In a slotted cylinder a metal web joins the piston to the driver. In front of the web, a plastic sealing band has to be led down under it and a steel cover strip up over it. Design the guide for each end of the web, 20,000 a year.

Lengths are from the driver's middle, heights from the bore's axis. The web is 3 mm thick and ends at 25 mm, with a notch 6 mm deep and 5 mm high, centred 15 up, its corners rounded by 2 mm. The band's top falls from 14.5 at 53 mm to 9 at 24 mm. The strip's underside rises from 16.8 at 48 mm to 21.1 at 24 mm. The slot between them narrows to 3.9 mm, between two ridges 13.8 up. Side strips need a 2 mm press hole through the guide at 21.2 mm, 15.6 up.

Speed is 2 m/s, and the band is stretched with 25 N.

Band and strip leave a wedge of free space between them, and the guide fills it. Its lower edge follows the band's curve 0.1 mm above it, and its upper edge follows the strip's 0.05 mm below it. Both are therefore led along their own bend and never over a corner. The blade runs from the web's end to 41 mm, where it is still 4.7 mm high and has 2 mm radii.

At 3.2 mm thick it passes the 3.9 mm between the ridges with 0.35 mm on each side. Acetal slides on both bands with little wear.

The band slopes at up to 20°, so its 25 N press with about 25 × sin 20° = 9 N. A tenon takes this in the web's notch: 4.95 mm high, 2.9 mm thick and rounded like the notch, so that its flanks bear and not the pegs. The 2 mm hole for the side strips goes right through.

It is moulded in two halves that part on the middle plane.

The model, in build123d:

```python
"""Band deflector. A wedge before the web, about the driver's middle: it leads the band down and the strip up.
The tenon's flanks take its load to the web; the slide strips' pegs only tie the two deflectors together."""

import math
from build123d import *

HEIGHT = 63
AXIS_Z = 28
BARREL_H = 45
TOP_UP = BARREL_H - AXIS_Z
RECESS_DEPTH = 0.2
BAND_UP = 14.5
BAND_DROP = 5.5
BAND_RAMP = 53
STRIP_RISE = 4.3
STRIP_RAMP = 48
STRIP_UP = TOP_UP - RECESS_DEPTH
RAMP_STRAIGHT = 2
CREST = 24  # both bands run level this far each side of the driver's middle
DRIVER_UP = HEIGHT - AXIS_Z
WEB_T = 3
WEB_L = 50
KEY_L, KEY_W, KEY_UP, KEY_R = 6, 5, 15, 2  # notches for the deflectors' tenons
PEG_Y = WEB_L / 2 - KEY_L + 2.2
PEG_UP = 15.6
PEG_D = 2
DEFLECTOR_T, DEFLECTOR_TIP = 3.2, 41


def patch(width, low, high, x=0, radius=0, mode=Mode.ADD):
    """A rectangle in the open sketch, centred on x, from low to high."""
    with Locations((x, (low + high) / 2)):
        if radius:
            RectangleRounded(width, high - low, radius, mode=mode)
        else:
            Rectangle(width, high - low, mode=mode)


def ramp_bends(rise, ramp):
    """Angle and radius of the two arcs that, with a short straight between them, take a band from level to its crest."""
    run, rise = ramp - CREST, abs(rise)
    angle = 2 * math.atan(rise / (run + RAMP_STRAIGHT))
    return math.degrees(angle), (run - RAMP_STRAIGHT * math.cos(angle)) / (2 * math.sin(angle))


def wave(up, rise, ramp, start, end):
    """The line of a band in (y, z) about the driver's middle: level, a ramp, the crest, and back."""
    angle, radius = ramp_bends(rise, ramp)
    run, lift = radius * math.sin(math.radians(angle)), math.copysign(radius * (1 - math.cos(math.radians(angle))), rise)
    with BuildLine() as line:
        Line((-CREST, up + rise), (CREST, up + rise))
        for side, tip in ((-1, start), (1, end)):
            inner = TangentArc((side * CREST, up + rise), (side * (CREST + run), up + rise - lift), tangent=(side, 0))
            outer = TangentArc((side * ramp, up), (side * (ramp - run), up + lift), tangent=(-side, 0))
            Line(inner @ 1, outer @ 1)
            Line((side * ramp, up), (tip, up))
    return line.wire()


def beside_wave(up, rise, ramp, to):
    """The area between a band's line and the height to."""
    with BuildSketch() as area:
        with BuildLine():
            add(wave(up, rise, ramp, -2 * ramp, 2 * ramp))
            Polyline((-2 * ramp, up), (-2 * ramp, to), (2 * ramp, to), (2 * ramp, up))
        make_face()
    return area.sketch


with BuildPart() as wedge:
    with BuildSketch(Plane.YZ) as blade:
        patch(DEFLECTOR_TIP - WEB_L / 2, 0, DRIVER_UP, (DEFLECTOR_TIP + WEB_L / 2) / 2)
        add(beside_wave(BAND_UP + 0.1, -BAND_DROP, BAND_RAMP, -1), mode=Mode.SUBTRACT)
        add(beside_wave(STRIP_UP - 0.05, STRIP_RISE, STRIP_RAMP, HEIGHT), mode=Mode.SUBTRACT)
        fillet(blade.vertices().group_by(Axis.X)[-1], 2)
    extrude(amount=DEFLECTOR_T / 2, both=True)
    with BuildSketch(Plane.YZ):
        with Locations((WEB_L / 2 - KEY_L / 2 + 1.5, KEY_UP)):
            RectangleRounded(KEY_L + 2.8, KEY_W - 0.05, KEY_R)
        with Locations((PEG_Y, PEG_UP)):
            Circle(PEG_D / 2, mode=Mode.SUBTRACT)
    extrude(amount=(WEB_T - 0.1) / 2, both=True)

result = wedge.part
```
